Datum: the ram column's upright axis and the table's top. "In" means toward the punch.
- Guides a 19 mm column that presses with 686 N. The punch works 69 mm in, so the column's top is pushed outward with 47 N m.
- Takes two bought bushes for the column, 22.2 mm outside and 25.4 mm long, and one for an 8 mm guide rod 30 mm in, 10 mm outside and 12 mm long.
- The table has holes for M8 screws from below, 36 mm in and 35 mm out, and for 4 mm dowels, 23 mm in and 47 mm out.
- The ram's arm comes down to 165 mm above the table. When it is up, the column's lower end stands 13.5 mm above the table. Punch holder and anvil begin 52 mm in.
- Stroke 25 mm, 30 a minute. Six a year.

Both column bushes should share one bore, as far apart as the height and the raised column allow. The stand is 164 mm high, 1 mm under the lowered arm. The lower bush begins 14 mm up, so that the raised column still fills it. The bushes' centres then lie 125 mm apart, and each carries 47,300/125 = 380 N.

It is milled on its side from a 32 mm thick block of 6061. One 22.2 mm bore runs right through and is reamed in line. At six a year a casting pattern would save little.

The moment tips the stand outward, so the back slopes down to a heel 56 mm out. Tipping about that heel, the inner screw holds 47,300/92 = 514 N. The toe ends 46 mm in, clear of the anvil. A lug 105 to 130 mm up holds the guide bush. The upright is at least 36 mm deep, and bending there stays below 8 MPa.

The part in FreeCAD (millimetres):

```python
"""Ram stand. Drawn on its side, y upward from the table's top. The column's axis lies at x = 304, and the punch toward smaller x."""

import FreeCAD as App
import Part
from FreeCAD import Vector

INCH = 25.4
PITCH = {3: 0.5, 4: 0.7, 5: 0.8, 6: 1, 8: 1.25, 10: 1.5, 20: 2.5}  # ISO 261
LEAD_IN = 0.4
DOWEL_D = 4
DOWEL_IN = 12
TOP = 700
RAM_STROKE = 25
COLUMN_X = 304
GUIDE_X = 274
BUSH_OD = 7 / 8 * INCH
GUIDE_BUSH_OD = 10
RAM_ARM_Z = 890
STAND_W, STAND_FRONT, STAND_BACK, STAND_HEEL, STAND_TOE, TOE_H = 32, 286, 322, 360, 258, 20
STAND_H, LUG_X, LUG_Z = RAM_ARM_Z - RAM_STROKE - 1 - TOP, 264, (105, 130)
STAND_SCREW_X, STAND_DOWEL_X = (268, 339), (281, 351)
BACK = Vector(0, 1, 0)
FRONT = Vector(0, -1, 0)


def drill(shape, d, depth, mouths, way):
    for mouth in mouths:
        shape = shape.cut(Part.makeCylinder(d / 2, depth, Vector(*mouth), way))
    return shape


def countersink(shape, d, mouths, way):
    for mouth in mouths:
        shape = shape.cut(Part.makeCone(d / 2, d / 8, d * 3 / 8, Vector(*mouth), way))
    return shape


def tap(shape, d, depth, mouths, way):
    """A blind thread; the tap drill runs three pitches deeper."""
    pitch = PITCH[d]
    shape = drill(shape, d, depth, mouths, way)
    return drill(shape, round(d - pitch, 1), depth + 3 * pitch, mouths, way)


def ream(shape, d, depth, mouths, way):
    """An H7 seat with its lead-in."""
    shape = drill(shape, d, depth, mouths, way)
    return countersink(shape, d + 2 * LEAD_IN, mouths, way)


def dowel_holes(shape, spots, way):
    return ream(shape, DOWEL_D, DOWEL_IN + 1, spots, way)


outline = [(STAND_TOE, 0), (STAND_HEEL, 0), (STAND_HEEL, TOE_H), (STAND_BACK, STAND_H), (STAND_FRONT, STAND_H), (STAND_FRONT, LUG_Z[1]), (LUG_X, LUG_Z[1]),
           (LUG_X, LUG_Z[0]), (STAND_FRONT, LUG_Z[0]), (STAND_FRONT, TOE_H), (STAND_TOE, TOE_H)]
points = [Vector(x, y, -STAND_W / 2) for x, y in outline]
stand = Part.Face(Part.makePolygon(points + points[:1])).extrude(Vector(0, 0, STAND_W))

# inner corners along the front
corners = [e for e in stand.Edges
           if abs(e.CenterOfMass.x - STAND_FRONT) < 0.01
           and abs(e.CenterOfMass.z) < 0.01
           and e.CenterOfMass.y < STAND_H - 0.01]
stand = stand.makeFillet(6.6, corners)

stand = ream(stand, BUSH_OD, STAND_H, [(COLUMN_X, STAND_H, 0)], FRONT)
stand = ream(stand, GUIDE_BUSH_OD, LUG_Z[1] - LUG_Z[0], [(GUIDE_X, LUG_Z[1], 0)], FRONT)
stand = drill(stand, 8, TOE_H, [(STAND_SCREW_X[0], 0, 0)], BACK)
stand = tap(stand, 8, 19, [(STAND_SCREW_X[1], 0, 0)], BACK)
stand = dowel_holes(stand, [(x, 0, 0) for x in STAND_DOWEL_X], BACK)

result = stand
Part.show(result)
```
